- This piece joins the hip servo and the knee servo of a walking robot's leg, which stand end to end.
- Datum: centre of the face toward the robot's middle. x points outward, y back, z up.
- The servo cases end at z = +9.5 and z = -9.5.
- A steel plate, 1 mm thick, 20 (y) by 18.5 (z), lies on x = 0. Both servos' ears lie on it, 3 mm thick with their bushes. Holes are at y = ±5, z = ±5.5.
- A battery holder's back is at y = -11.
- A stick-on lead clip, 9 x 12 mm, needs a flat place on the outer side.
- Standing on one leg pries at an ear with 0.19 N m about the fore-aft axis, or 46 N on each screw. A footfall doubles this.
- Indoor use. Twenty are needed a year.

Two servos must be kept exactly 19 mm apart while one of them pries at its ear. Planed 19 x 19 mm pine sets that distance with its own faces, so only the length is sawn. It is cut to 20 mm, as wide as the servo cases, which leaves 1 mm to the battery holder.

The grain runs fore and aft. The four screws therefore enter side grain, which holds them better than end grain. A 16 mm screw loses 3 mm in ear and bush and 1 mm in the steel plate, and bites 12 mm into the wood. That bite must hold 2 x 46 = 92 N in a footfall; pull-out is to be tested on offcuts.

The pilots are 1.4 mm across and 14 mm deep, which leaves 5 mm of solid wood behind them. The outer face stays whole for the lead clip.

CAD program (CadQuery, mm):

```python
"""Thigh link. Origin in the face that takes the ear plate; the grain runs fore and aft."""

import cadquery as cq

SQUARE = 19
PILOT_D = 1.4
EAR_PILOT_DEPTH = 14
SERVO_L = 40
SERVO_W = 20
EAR_PITCH, EAR_ACROSS = 48, 10
EAR_OUT = (EAR_PITCH - SERVO_L) / 2  # from the case's end to its ear holes
LINK_L = SERVO_W

link_holes = (
    cq.Workplane("YZ")
    .rarray(EAR_ACROSS, SQUARE - 2 * EAR_OUT, 2, 2)
    .circle(PILOT_D / 2)
    .extrude(EAR_PILOT_DEPTH)
)

link = (
    cq.Workplane("XY")
    .box(SQUARE, LINK_L, SQUARE, centered=(False, True, True))
    .cut(link_holes)
)

result = link
```
